An ROV hangs from a cross beam, and this part joins each end of that beam to the frame; twelve are needed a year. Take the datum where the beam's centreline meets the deck, x forward and z up. The beam's end is 30 mm wide and 80 mm high, with M8 threads at z = 30 and 50 and bores for 10 mm dowels at z = 10 and 70. Outboard, 15 mm beyond the beam's end, stands a 20 mm polypropylene side plate with 9 mm holes at (−120, 48), (−64, 21), (−56, 65) and (−19, 52). Foam leaves room from x = −192 to 130, 82 mm high and 17 mm thick. The worst load is a tether pull: 5.7 kN aft and 1.0 kN m of twist about the beam. Lifting adds no more than 3.8 kN upward, at another time. It works in sea water.

Twist decides the shape. Taken by the four side screws alone, it would load the rearmost with about 8.7 kN, or 54 MPa on 8 × 20 mm of polypropylene, which would crush. So the plate stands on the deck with feet from x = −180 to 118. The aft foot pushes down with about 8 kN, and the most loaded screw keeps about 3.1 kN, or 19 MPa.

Two dowels 60 mm apart bring the twist in from the beam. Each carries up to 20 kN, which is 130 MPa on the 15 mm thickness, so I use anodised 6061-T6. Their holes are reamed to 9.98 mm for a press fit.

The side screws thread into the plate, because nobody can reach a nut under the foam. The beam's screws have 5 mm deep seats on both faces, leaving a 5 mm web. One plate therefore fits either end, milled from both faces.

The model, in FreeCAD:

```python
"""Lift end plate. Dowels take the beam's twist, and the toes pass it to the deck. The same plate serves both ends, so the beam's screws have a seat on each face.
Drawn in side view: x forward, y up, z through the thickness. The beam's centreline meets the deck at (140, 660)."""

import math
import FreeCAD as App
import Part
from FreeCAD import Vector

Z = Vector(0, 0, 1)
SIDES = (-1, 1)  # below and above the beam's middle
CLEARANCE = {3: 3.4, 4: 4.5, 5: 5.5, 6: 6.6, 8: 9, 10: 11}
PLATE = 20
UPPER_DECK = 640
UPPER_TOP = UPPER_DECK + PLATE
LIFT_SCREWS = ((20, 708), (76, 681), (84, 725), (121, 712))
LIFT_X = 140
LIFT_H = 80
LIFT_END = 15
LIFT_TOES = (-40, 258)
LIFT_Z = UPPER_TOP + LIFT_H / 2
LIFT_END_SCREWS, LIFT_DOWELS = ([LIFT_Z + s * away for s in SIDES] for away in (10, 30))
LEAD_IN = 0.5


def lifted(points, z):
    return [(x, y, z) for x, y in points]


def outline(corners):
    """A face through corners (x, y, size); the size rounds the corner."""
    points, spans, edges = [Vector(c[0], c[1], 0) for c in corners], [], []
    for k, (corner, p) in enumerate(zip(corners, points)):
        size = corner[2]
        back, on = (points[k - 1] - p).normalize(), (points[(k + 1) % len(points)] - p).normalize()
        half = back.getAngle(on) / 2
        leg = size / math.tan(half)
        crown = p + (back + on).normalize() * (size / math.sin(half) - size)
        spans.append((p + back * leg, crown, p + on * leg))
    for k, (start, crown, end) in enumerate(spans):
        edges.append(Part.LineSegment(spans[k - 1][2], start).toShape())
        edges.append(Part.Arc(start, crown, end).toShape())
    return Part.Face(Part.Wire(edges))


def bore(part, points, way, d, depth):
    """Through holes, or blind ones with a flat floor."""
    for p in points:
        part = part.cut(Part.makeCylinder(d / 2, depth, Vector(*p), way))
    return part


def lead_in(part, points, way, d):
    for p in points:
        part = part.cut(Part.makeCone(d / 2 + LEAD_IN, d / 2 - LEAD_IN, 2 * LEAD_IN, Vector(*p), way))
    return part


def pin_holes(part, points, way, d, through):
    """Reamed through, with a lead-in at both ends."""
    part = bore(part, points, way, d, through)
    part = lead_in(part, points, way, d)
    return lead_in(part, [Vector(*p) + way * through for p in points], way * -1, d)


top, (aft, fore) = UPPER_TOP + LIFT_H, LIFT_TOES
plate = outline([(aft, UPPER_TOP, 5), (fore, UPPER_TOP, 5), (fore, UPPER_TOP + 20, 5), (LIFT_X + 35, top, 20), (aft + 60, top, 20), (aft, UPPER_TOP + 20, 5)]).extrude(Z * LIFT_END)
plate = pin_holes(plate, [(LIFT_X, z, 0) for z in LIFT_DOWELS], Z, 9.98, LIFT_END)
plate = bore(plate, lifted(LIFT_SCREWS, 0), Z, 8, LIFT_END)  # M8
screws = [(LIFT_X, z) for z in LIFT_END_SCREWS]
plate = bore(plate, lifted(screws, 0), Z, CLEARANCE[8], LIFT_END)
plate = bore(plate, lifted(screws, 0), Z, 15, 5)
plate = bore(plate, lifted(screws, LIFT_END), Z * -1, 15, 5)

result = plate
Part.show(result)
```
